A removable cover shuts the service opening in the side of a robot's drive cabinet, through which the servo drives are changed; it keeps out dust, against a slight air pressure from inside. Measured from the middle of the opening's lower edge, the opening is 212 mm wide and 104 mm high, M4 threads stand at ±116 mm and 17 and 87 mm up, two screw heads 9.5 mm across stick out of the wall 116 mm up at 103 mm toward the front and 82 mm toward the rear, and the wall ends 126 mm to the rear. Twelve are needed a year.

The cover carries nothing but a little air pressure, so a flat plate of 1.5 mm DC01 does the job. It is cut by laser and needs no bend.

I make it 248 by 119 mm. That laps the opening by 18 mm at each side, where the screws are, by 10 mm below and by 5 mm above. The top lap is short on purpose: the edge stops about 2 mm under the neighbouring screw heads, so the cover comes off without touching the lid's screws. To the rear it ends 2 mm inside the wall's edge.

The four holes are 5 mm for M4 screws, which lets the cover find its place over threads in thin sheet. Corners have a 6 mm radius so that they don't catch a hand. There is no gasket. With air blowing outward, the metal lap should keep dust out, but that is to be tested.

The part in build123d (millimetres):

```python
"""Drive hatch."""

import math
from functools import cache
from build123d import *

CUT = Mode.SUBTRACT
TOP = Plane.XY


def grid(us, vs):
    return [(u, v) for u in us for v in vs]


def both(size):
    return -size, size


def rect(u0, u1, v0, v1, r=0):
    return [(u0, v0, r), (u1, v0, r), (u1, v1, r), (u0, v1, r)]


def outline(corners):
    """A closed wire through corners (u, v) or (u, v, radius or -chamfer)."""
    spans = []
    for before, corner, after in zip(corners[-1:] + corners[:-1], corners, corners[1:] + corners[:1]):
        here, size = Vector(*corner[:2]), corner[2] if len(corner) > 2 else 0
        back, on = (Vector(*before[:2]) - here).normalized(), (Vector(*after[:2]) - here).normalized()
        half = math.radians(back.get_angle(on)) / 2
        leg = size / math.tan(half) if size > 0 else -size
        crown = here + (back + on).normalized() * (size / math.sin(half) - size) if size > 0 else None
        spans.append((here + back * leg, crown, here + on * leg))
    edges = []
    for (start, crown, end), following in zip(spans, spans[1:] + spans[:1]):
        if crown is not None:
            edges.append(Edge.make_three_point_arc(start, crown, end))
        elif (end - start).length > 1e-6:
            edges.append(Edge.make_line(start, end))
        if (following[0] - end).length > 1e-6:
            edges.append(Edge.make_line(end, following[0]))
    return Wire(edges)


def face_of(shape):
    return Face(shape if isinstance(shape, Wire) else outline(shape))


def prism(shape, low, high, at=TOP, mode=Mode.ADD):
    """Extrudes an outline between two heights over a plane."""
    extrude(at.offset(low) * face_of(shape), high - low, dir=at.z_dir, mode=mode)


def rounds(points, d, low, high, at=TOP, mode=Mode.ADD):
    with Locations(*[at.location * Pos(u, v, (low + high) / 2) for u, v in points]):
        Cylinder(d / 2, high - low, mode=mode)


def drill(points, d, low, high, at=TOP):
    rounds(points, d, low, high, at, CUT)


CAB_T = 1.5
DRIVE_HATCH_SCREWS = grid(both(116), (45, 115))


@cache
def make_drive_hatch():
    """The axis drive units slide out behind it. y = 0 lies 28 mm below the opening's lower edge"""
    with BuildPart() as hatch:
        prism(rect(*both(124), 18, 137, 6), 0, CAB_T)
        drill(DRIVE_HATCH_SCREWS, 5, 0, CAB_T)
    return hatch.part


result = make_drive_hatch()
```
